- Part of a crop sprayer's drop rod: it joins a rubber boot to the underside of a motor pod.
- Datum: pod's flat underside, on the rod's axis; y runs across the arm.
- Pod: takes two 2.9 mm thread-forming screws at y = ±17, driven from below.
- Boot: 26 mm outside, its top face 3 mm below the pod. Its seat is 12 mm deep, 21.3 mm across at the mouth and 21.04 mm at the bottom, with a groove 2.5 mm wide and 1 mm deep on the +y side. The groove sets the nozzle's aim.
- Load: rod and nozzle weigh about 0.11 kg. In a knock the boot bends first.
- Spray, sun and vibration.
- The rod must come off as a spare; 40,000 a year.

The foot has to unscrew from the pod while staying fast in the rubber, so it is a flange with a spigot. The flange is an ellipse, 30 x 44 mm and 3 mm thick. It is long only across the arm, where the screws are, and still covers the boot's whole top face.

The spigot is 21 mm across and fills the boot's 12 mm seat, which gives the glue its full length. It narrows by 0.24 mm in diameter, for draft. A key 2.4 mm wide stands 1 mm proud on the +y side, so the boot fits only one way round and the nozzle keeps its aim.

A bore of about 16 mm leaves a wall of about 2.4 mm, close to the flange's thickness, so the moulding cools without sinks. PA6-GF30 is stiff under the screw heads. The mould parts at the flange and needs no slides.

The part in CadQuery (millimetres):

```python
"""Rod foot. Heights count from the arm tube's axis, 18 above the pod's underside."""

import math
import cadquery as cq

DRAFT = math.tan(math.radians(1))
CORE_DRAFT = math.tan(math.radians(0.6))
COVER_Z = -18
ROD_D = 21
ROD_FLANGE = 3
ROD_SCREW_Y = 17
BOOT_D, BOOT_GRIP, ROD_KEY = 26, 12, 2.4  # a rubber boot between foot and rod gives way to a knock; keys carry the nozzle's aim through it


def boss(profile):
    """Revolves a profile of (radius, height) that is closed to the axis."""
    points = [(0, profile[0][1]), *profile, (0, profile[-1][1])]
    return cq.Workplane("XZ").polyline(points).close().revolve(360, (0, 0, 0), (0, 1, 0))


def flared(d, start, end, slope=CORE_DRAFT):
    """A profile that is d across at its start and widens toward its end."""
    return [(d / 2, start), (d / 2 + abs(end - start) * slope, end)]


BOOT_TOP = COVER_Z - ROD_FLANGE

flange = (
    cq.Workplane("XY", origin=(0, 0, COVER_Z))
    .ellipse(BOOT_D / 2 + 2, ROD_SCREW_Y + 5)
    .extrude(-ROD_FLANGE)
)
spigot = (
    boss([(ROD_D / 2, BOOT_TOP), (ROD_D / 2 - 0.12, BOOT_TOP - BOOT_GRIP)])
    .faces("<Z")
    .edges()
    .fillet(0.6)
)
key_inset = BOOT_GRIP * CORE_DRAFT
key = (
    cq.Workplane("XY", origin=(0, ROD_D / 2, BOOT_TOP))
    .rect(ROD_KEY, 2)
    .workplane(offset=-BOOT_GRIP)
    .rect(ROD_KEY - 2 * key_inset, 2 - 2 * key_inset)
    .loft(ruled=True)
)
screws = (
    cq.Workplane("XY", origin=(0, 0, BOOT_TOP))
    .pushPoints([(0, -ROD_SCREW_Y), (0, ROD_SCREW_Y)])
    .circle(3.1 / 2)
    .extrude(ROD_FLANGE)
)

result = (
    flange.union(spigot)
    .union(key)
    .cut(boss(flared(16, BOOT_TOP - BOOT_GRIP, COVER_Z, DRAFT)))
    .cut(screws)
)
```
